- Carries the control electronics inside a closed battery box, as one unit that can be wired on the bench.
- Datum: the corner between the box's end wall and inner wall, at mid-height of the unit. x runs from the inner wall, z up, depth from the end wall.
- Two M4 studs stand on the inner wall at depth 38, z = -30 and 30. The door is opposite that wall; all tools come from there.
- To carry: a circuit board 80 × 60 mm with M3 holes 72 × 52 mm apart; a converter 84 × 34 mm with M4 holes 72 mm apart; a receiver 22 × 40 mm, taped on.
- Room: x up to 145, z from -72 to 66, depth 57 to the battery tray.
- Dry, some vibration; under 1 kg in all.
- 30 a year.

The studs sit on one wall, but the wide free area is against the other, so the plate is an L. Its 120 × 110 mm face lies along the end wall. A 48 mm flange folds out along the inner wall and takes the two studs in 4.5 mm holes. Their nuts then face the door.

The converter goes across the top. The board sits below it, with the receiver beside the board. This leaves 9 mm between board and converter, and everything stays inside the outline.

Two 4 mm holes take pressed studs for the converter and four 4.2 mm holes take standoffs for the board, so no loose nuts are needed behind the plate.

It is laser cut from 1.5 mm galvanised sheet with a single bend. In a dry box the zinc is protection enough, and no coating is needed.

CAD program (FreeCAD, mm):

```python
"""Control plate.

The origin is at the middle of the face's back, 60 mm from the inner wall. x runs away from that wall, y is up (the brief's z) and z is the depth from the end wall.
"""

import math

import FreeCAD as App
import Part
from FreeCAD import Vector

SIDES = (-1, 1)
CLEAR = {3: 3.4, 4: 4.5, 5: 5.5, 6: 6.6, 8: 9, 10: 11, 12: 13}  # ISO 273 clearance holes
SHEET = 1.5
BEND_R = 1.5
STUD_HOLE = 4
STANDOFF_HOLE = 4.2
CONTROL_PLATE, CONTROL_FLANGE, CONTROL_STUDS = (120, 110), 48, [(-30, 38), (30, 38)]  # in the sealed left battery box
BOARD = (80, 60)
BOARD_AT = (16, -22)
BOARD_HOLES = [(a * (BOARD[0] / 2 - 4), b * (BOARD[1] / 2 - 4)) for a in (-1, 1) for b in (-1, 1)]
CONVERTER_AT = (0, 34)
CONVERTER_EAR = 36


def disc(d, z0, z1, at=((0, 0),)):
    """Round bosses or holes along z."""
    return [Part.makeCylinder(d / 2, z1 - z0, Vector(x, y, z0)) for x, y in at]


CONTROL_BOARD_HOLES = [(BOARD_AT[0] + x, BOARD_AT[1] + y) for x, y in BOARD_HOLES]
CONVERTER_STUDS = [(CONVERTER_AT[0] + s * CONVERTER_EAR, CONVERTER_AT[1]) for s in SIDES]


def make_control_plate():
    half = CONTROL_PLATE[0] / 2
    front = -CONTROL_PLATE[1] / 2
    outer_r = BEND_R + SHEET

    def point(x, z):
        return Vector(x, front, z)

    def bend_middle(r):
        return point(outer_r - half - r * math.sqrt(0.5), outer_r - r * math.sqrt(0.5))

    # it lies against the box's end wall; its flange is on the inner wall, where the nuts face the door
    a = point(half, 0)
    b = point(half, SHEET)
    c = point(outer_r - half, SHEET)
    d = point(SHEET - half, outer_r)
    e = point(SHEET - half, CONTROL_FLANGE)
    f = point(-half, CONTROL_FLANGE)
    g = point(-half, outer_r)
    h = point(outer_r - half, 0)
    section = [
        Part.LineSegment(a, b),
        Part.LineSegment(b, c),
        Part.Arc(c, bend_middle(BEND_R), d),
        Part.LineSegment(d, e),
        Part.LineSegment(e, f),
        Part.LineSegment(f, g),
        Part.Arc(g, bend_middle(outer_r), h),
        Part.LineSegment(h, a),
    ]
    wire = Part.Wire([s.toShape() for s in section])
    bracket = Part.Face(wire).extrude(Vector(0, CONTROL_PLATE[1], 0))

    holes = disc(STUD_HOLE, 0, SHEET, CONVERTER_STUDS)
    holes += disc(STANDOFF_HOLE, 0, SHEET, CONTROL_BOARD_HOLES)
    holes += [Part.makeCylinder(CLEAR[4] / 2, SHEET, Vector(-half, y, z), Vector(1, 0, 0)) for y, z in CONTROL_STUDS]
    return bracket.cut(holes)


result = make_control_plate()
Part.show(result)
```
